In the aluminium end shield of a motor, a ball bearing with a 90 mm outer ring, 23 mm wide, must slide by about 0.3 mm as the motor warms, without wearing its seat. Design the piece between ring and shield: the shield offers a 97 mm bore, 33 mm deep, with a flat floor, in a sleeve whose wall is 5.5 mm thick at the mouth and which joins the shield's web at the floor; the ring lies from 4 to 27 mm below the bore's mouth, and a wave washer 78 to 89.4 mm across, 4 mm high when fitted, presses on it with 250 N from the floor's side. A 25 mm shaft passes through, and the yearly need is 6,000.

Ring and liner are both steel and grow alike when warm, so the play grows only as the shrink eases, by 0.0003 to 0.0006 mm a kelvin; in a bare aluminium bore it would grow by 0.001 mm. Steel also resists the ring's small movements better than cast aluminium. I turn a cup from hollow C45 bar.

Outside it measures 97.1 mm, to be shrunk into the shield by 0.1 mm. The bore is 90.08 mm. The shrink closes it a little, and enough play is left for the ring to slide. The wall comes to 3.5 mm.

At 31 mm a lip 2 mm thick turns inward to 76 mm. It gives the wave washer a steel seat across its whole width, and its force holds the liner against the shield's floor. That helps, because the shrink loses about 0.001 mm a kelvin. A chamfer at the mouth leads the bearing in, and one at the far end leads the liner into the shield.

CAD program (CadQuery, mm):

```python
"""Bearing liner. A steel cup in which the rear bearing slides; shrinking it in takes 0.03 of its play at the bearing's edge
nearer the mouth and 0.06 at the one nearer the floor. The wave washer seats on its lip. Here z = 0 is the mouth and z runs toward the
floor; BUSH_MOUTH and BUSH_FLOOR are counted from the shield's seat on the motor's housing."""

import cadquery as cq

NOSE = 0.4  # radius in turned inside corners
LEAD_IN = 0.5
REAR_BEARING = (40, 90, 23)
BUSH_D, BUSH_SHRINK, BUSH_PLAY, BUSH_MOUTH, BUSH_FLOOR, BUSH_LIP, BUSH_BORE = 97, 0.1, 0.08, -16, 17, 2, 76

BUSH_L = BUSH_FLOOR - BUSH_MOUTH

outer, bore, floor = (BUSH_D + BUSH_SHRINK) / 2, (REAR_BEARING[1] + BUSH_PLAY) / 2, BUSH_L - BUSH_LIP
liner = (
    cq.Workplane("XZ")
    .moveTo(bore + LEAD_IN, 0)
    .lineTo(outer, 0)
    .lineTo(outer, BUSH_L - 1)
    .lineTo(outer - 1, BUSH_L)
    .lineTo(BUSH_BORE / 2, BUSH_L)
    .lineTo(BUSH_BORE / 2, floor)
    .lineTo(bore - NOSE, floor)
    .tangentArcPoint((bore, floor - NOSE), relative=False)
    .lineTo(bore, LEAD_IN)
    .close()
    .revolve(360, (0, 0, 0), (0, 1, 0))
)

result = liner
```
